This part is the core of a fan-cooled heat sink for a 150 W module. Datum: centre of its lower end; x across, y rearward, z up, in mm.

- Holds 40 aluminium fins in two banks, z = 7 to 197 in steps of 10. Roots start at x = ±13.5: 3.5 thick for 3.7, then narrowing to 3.2, and may be enclosed for 6. Fins span y = ±50.
- Fins must stay fast, conduct heat and be earthed. There is a 120 tonne press, but no brazing furnace.
- Rear: module with a 93 x 20 foot, M5 screws at z = 62 and 142, and live terminals 30 above the foot, at least 5.5 beyond the fin ends.
- Rear: M6 pillars at z = 32 and 172, M6 earth lug at z = 192.
- Lower end: M6 screws at y = ±8. All screws lie at x = 0.
- Air flows along y; obstruct it little.
- 5 g shock, or 100 N on the module.
- 1,000 a year.

The part must pass heat sideways into 40 roots and block little air, so it is a narrow upright bar, 38 mm wide and 34 mm deep. Aluminium 6063-T6 conducts well and is ductile enough to crimp. At 1,000 a year a wide grooved die won't pay, so I mill flat bar.

Straight grooves, 5.5 mm deep and 3.8 mm wide, leave 0.15 mm beside each foot. After the fins go in, wedge blades split the lands and spread them onto foot and neck. This leaves 30 mm troughs and raises the lands by 0.5 mm. The lip at the upper end keeps the blade out, so the groove below it sits 0.15 mm lower and its milled flank meets the foot.

The seat is raised by 9.5 mm: 17 + 9.5 + 30 - 50 = 6.5 mm from terminals to fin ends. At 23 mm wide it clears the roots by 2 mm a side. It is skimmed after crimping, and the lower threads are cut then too, so they stay round.

The model, in CadQuery:

```python
"""Base. The bar that carries both banks, as crimped or with its grooves still open."""

import cadquery as cq

FIN_COUNT = 20  # in each bank
FIN_PITCH = 10
CHANNEL_W = 27  # between the roots of the two banks
ROOT_L = 5.5  # foot, shoulder and neck: what stands in the groove
FOOT_L = 3.7
FOOT_T = 3.5
SHOULDER_L = 0.3
NECK_T = 3.2
BASE_T = 34
BASE_W = CHANNEL_W + 2 * ROOT_L
END_MARGIN = 7  # from the middle of the last fin
BASE_L = (FIN_COUNT - 1) * FIN_PITCH + 2 * END_MARGIN
GROOVE_PLAY = 0.15  # on each side of the foot before crimping
GROOVE_W = FOOT_T + 2 * GROOVE_PLAY
LIP_REACH, LIP_T = 15, 4.5
CRIMP_L = 30  # the blade stops short of both faces
TROUGH_W, TROUGH_FLOOR, TROUGH_DEPTH = 1.6, 0.6, 5.5  # left by the blade
BITE = 0.02  # of each flank into the root
SWELL = 0.5  # the lands rise by the metal that the shut grooves have no room for
SEAT_W, SEAT_L, SEAT_H = 23, 98, 9.5  # skimmed after crimping: flat within 0.05, Ra 1.6
SEAT_Y = BASE_T / 2 + SEAT_H
MODULE_SCREW_PITCH = 80
MODULE_Z = [(BASE_L + side * MODULE_SCREW_PITCH) / 2 for side in (-1, 1)]
END_FIXING_PITCH, REAR_FIXING_PITCH = 16, 140
END_FIXING_Y = [side * END_FIXING_PITCH / 2 for side in (-1, 1)]  # drilled and tapped after crimping
REAR_FIXING_Z = [(BASE_L + side * REAR_FIXING_PITCH) / 2 for side in (-1, 1)]
EARTH_Z = BASE_L - 12
M5, M6 = (5, 0.8), (6, 1)  # diameter and pitch: for the module, and for all the others
THREAD_DEPTH, CORE_DEPTH, MOUTH_CHAMFER = 12, 15, 0.3
FIN_Z = [END_MARGIN + i * FIN_PITCH for i in range(FIN_COUNT)]
RIGHT_GROOVE_Z = [*FIN_Z[:-1], FIN_Z[-1] - GROOVE_PLAY]
TROUGH_Z = [END_MARGIN + (i - 0.5) * FIN_PITCH for i in range(FIN_COUNT + 1)]


def root_flank(side):
    """Corners of the root's upper (1) or lower (-1) flank, from the foot to the neck."""
    return [(0, side * FOOT_T / 2), (FOOT_L, side * FOOT_T / 2), (FOOT_L + SHOULDER_L, side * NECK_T / 2)]


def both_sides(upper):
    """A closed outline from its upper side and the mirror image of that."""
    return [(x, -z) for x, z in upper] + upper[::-1]


def along_banks(outline, right, left):
    """The outline drawn in the base's section, from the groove floors outward, at these heights."""
    section = cq.Workplane("XZ")
    for side, heights in ((1, right), (-1, left)):
        for height in heights:
            section = section.polyline([(side * (CHANNEL_W / 2 + x), height + side * z) for x, z in outline]).close()
    return section


crimped = True

crest = ROOT_L + SWELL
groove = [(0, GROOVE_W / 2), (ROOT_L, GROOVE_W / 2)]
flank = [(x, z - BITE) for x, z in [*root_flank(1), (crest, NECK_T / 2)]]
wedge = [(crest - TROUGH_DEPTH, TROUGH_FLOOR / 2), (crest, TROUGH_W / 2)]
tapped = [(M5, cq.Workplane("ZX", origin=(0, SEAT_Y, 0)), MODULE_Z),
          (M6, cq.Workplane("ZX", origin=(0, BASE_T / 2, 0)), [*REAR_FIXING_Z, EARTH_Z]),
          (M6, cq.Workplane("YX"), END_FIXING_Y)]

lip = (
    cq.Workplane(origin=(BASE_W / 2, 0, BASE_L - LIP_T))
    .box(LIP_REACH, BASE_T, LIP_T, centered=(False, True, False))
)
seat = (
    cq.Workplane(origin=(0, BASE_T / 2, BASE_L / 2))
    .box(SEAT_W, SEAT_H, SEAT_L, centered=(True, False, True))
)
base = (
    cq.Workplane()
    .box(BASE_W, BASE_T, BASE_L, centered=(True, True, False))
    .union(lip)
    .cut(along_banks(both_sides(groove), RIGHT_GROOVE_Z, FIN_Z).extrude(BASE_T / 2, both=True))
    .union(seat)
)
for (d, pitch), face, places in tapped:
    mouths = [(place, 0) for place in places]
    base = (
        base.copyWorkplane(face)
        .pushPoints(mouths)
        .cskHole(d, d + 2 * MOUTH_CHAMFER, 90, depth=THREAD_DEPTH)
        .pushPoints(mouths)
        .hole(d - pitch, CORE_DEPTH)
    )

if crimped:
    # the lands, spread onto the roots
    right_land = (
        cq.Workplane(origin=(CHANNEL_W / 2, -CRIMP_L / 2, 0))
        .box(crest, CRIMP_L, FIN_Z[-1], centered=False)  # the lip's land stays as milled
    )
    left_land = (
        cq.Workplane(origin=(-CHANNEL_W / 2 - crest, -CRIMP_L / 2, 0))
        .box(crest, CRIMP_L, BASE_L, centered=False)
    )
    roots = along_banks(both_sides(flank), FIN_Z, FIN_Z).extrude(CRIMP_L / 2, both=True)
    troughs = along_banks(both_sides(wedge), TROUGH_Z[:-1], TROUGH_Z).extrude(CRIMP_L / 2, both=True)
    base = base.union(right_land.union(left_land).cut(roots)).cut(troughs)

result = base
```
